- Closes the left side of a welding machine's cabinet and carries a lift-off door of about 8 kg.
- Datum: y rearward from the cabinet's middle, z up from the floor.
- Neighbouring skins set the outline (y, z): (-555, 622), (-599, 503), (-555, 459, radius 50), (-640, 180), (-640, 108), (-617, 86), (579, 86), (599, 109), (599, 622).
- The deck lies at z = 622. Frame pads below it end 20 mm inside the wall's outer face and must be tied to it.
- The door covers y -600 to 575 and z 100 to 598; its front edge slopes from (-600, 175) to (-508, 598) and leaves the socket and the grommet below free. Its two hooks, 80 mm wide at y = -358 and 478, hang on an edge at z = 170; its locks catch behind an edge at z = 560.
- A 64 x 14 mm socket sits at (-601, 248), along the wall's sloping front edge; its back is wired by hand.
- A grommet for a 36 mm hole sits at (-558, 510).
- Indoors; 60 a year.

This is a large flat skin with one bend, so it is laser-cut from 1.5 mm DC01, which bends and welds well. The door's 80 N rests on 160 mm of edge, 0.3 MPa, so strength does not set the thickness.

The service window runs from y = -400 to 520 and z = 170 to 560. That just passes both hooks, which span -398 to 518, and makes sill and lock edge part of the same cut.

A 20 mm flange is turned in along the top. It reaches the frame pads for welding and stiffens the edge under the deck. It stops 12 mm short of both corners, with reliefs, so the bend does not tear the sheet.

In front of the window a second, tapered opening lets a hand reach the socket's back. The door hides it. Cut edges have a 0.3 mm break, since people reach through them.

CAD program (CadQuery, mm):

```python
"""Left wall."""

import math
import cadquery as cq

DECK_W = 1400
DECK_T = 10
DECK_Z = 632
EDGE_BREAK = 0.3
GROMMET_HOLE = 36
FRAME_X = 655
FRAME_REAR = 598.5
PAD = 50
SKIN = 1.5
BROW = (-600, 621)
CREASE = (-631, 537)
NECK, NECK_RADIUS = (-553, 459), 50
KNEE = (-638, 180)
TOE = (-638, 109)
HEEL = (-616, 87)
LEG_LINE = [CREASE, NECK, KNEE, TOE, HEEL]
SIDE_X = DECK_W / 2
FASCIA_RETURN = 42
WINDOW_Y, WINDOW_Z = (-400, 520), (170, 560)
HAND_HOLE = [(-580, 185), (-450, 185), (-450, 450), (-522, 450)]
SIDE_PORT = (-558, 510)
SOCKET_AT, SOCKET_SIZE = (-601, 248), (14, 64)
SOCKET_WAY = (0, NECK[0] - KNEE[0], NECK[1] - KNEE[1])
FLANGE_SHORT = 12


def offset_line(line, t):
    """The corners of a line moved t to its left."""
    points = [cq.Vector(*p) for p in line]
    ways = [(b - a).normalized() for a, b in zip(points, points[1:])]
    moved = []
    for p, a, b in zip(points, ways[:1] + ways, ways + ways[-1:]):
        k = t / (1 + a.dot(b))
        moved.append((p.x - (a.y + b.y) * k, p.y + (a.x + b.x) * k))
    return moved


def break_edges(sheet, t, size):
    """Chamfers both rims of a sheet's cut faces."""
    cut, broad = [], []
    for face in sheet.faces().vals():
        edges = face.Edges()
        is_cut = 2 * face.Area() < t * sum(edge.Length() for edge in edges)
        (cut if is_cut else broad).extend(edges)
    rims = [edge for edge in cut if any(edge.isSame(other) for other in broad)]
    return sheet.newObject(rims).chamfer(size)


def fascia_y(z):
    return CREASE[0] + (BROW[0] - CREASE[0]) * (z - CREASE[1]) / (BROW[1] - CREASE[1])


def side_plane():
    return cq.Workplane("YZ", origin=(-SIDE_X, 0, 0))


front = offset_line(LEG_LINE, -SKIN)
top, lean = DECK_Z - DECK_T, (BROW[0] - CREASE[0]) / (BROW[1] - CREASE[1])
behind = FASCIA_RETURN * math.hypot(1, lean)
drop = (fascia_y(front[0][1]) + behind - front[0][0]) / (1 + lean)  # down the 45 degree facet to the seam with the fascia
seam = [(fascia_y(top) + behind, top), (front[0][0] + drop, front[0][1] - drop)]

wall = (
    side_plane()
    .polyline([*seam, *front[1:], (FRAME_REAR - 20, front[-1][1]), (FRAME_REAR, TOE[1]), (FRAME_REAR, top)])
    .close()
    .extrude(SKIN)
)
wall = wall.edges("|X and <Y").fillet(2 * SKIN)  # knee and toe
wall = wall.edges("|X").edges(cq.selectors.NearestToPointSelector((-SIDE_X + SKIN / 2, *front[1]))).fillet(NECK_RADIUS)

# top flange, short of both corners, with a relief
length = FRAME_REAR - seam[0][0]
relief = cq.Workplane(origin=(-SIDE_X, seam[0][0] + FLANGE_SHORT - 2 * SKIN, top - 3 * SKIN)).box(
    SKIN, length - 2 * FLANGE_SHORT + 4 * SKIN, 3 * SKIN, centered=False
)
lip = -FRAME_X - PAD / 2
flange = (
    cq.Workplane("XZ", origin=(0, FRAME_REAR - FLANGE_SHORT, 0))
    .moveTo(lip, top)
    .lineTo(-SIDE_X + 2 * SKIN, top)
    .tangentArcPoint((-2 * SKIN, -2 * SKIN))
    .lineTo(-SIDE_X, top - 4 * SKIN)
    .lineTo(-SIDE_X + SKIN, top - 4 * SKIN)
    .lineTo(-SIDE_X + SKIN, top - 2 * SKIN)
    .tangentArcPoint((SKIN, SKIN))
    .lineTo(lip, top - SKIN)
    .close()
    .extrude(length - 2 * FLANGE_SHORT)
)
wall = wall.cut(relief).union(flange)

window = (
    side_plane()
    .center(sum(WINDOW_Y) / 2, sum(WINDOW_Z) / 2)
    .rect(WINDOW_Y[1] - WINDOW_Y[0], WINDOW_Z[1] - WINDOW_Z[0])
    .extrude(SKIN)
    .edges("|X")
    .fillet(2)
)
hand_hole = side_plane().polyline(HAND_HOLE).close().extrude(SKIN).edges("|X").fillet(8)
port = side_plane().center(*SIDE_PORT).circle(GROMMET_HOLE / 2).extrude(SKIN)
socket = (
    cq.Workplane(cq.Plane(origin=(-SIDE_X, *SOCKET_AT), xDir=SOCKET_WAY, normal=(1, 0, 0)))
    .rect(SOCKET_SIZE[1], SOCKET_SIZE[0])
    .extrude(SKIN)
    .edges("|X")
    .fillet(1)
)
wall = wall.cut(window).cut(hand_hole).cut(port).cut(socket)

result = break_edges(wall, SKIN, EDGE_BREAK)
```
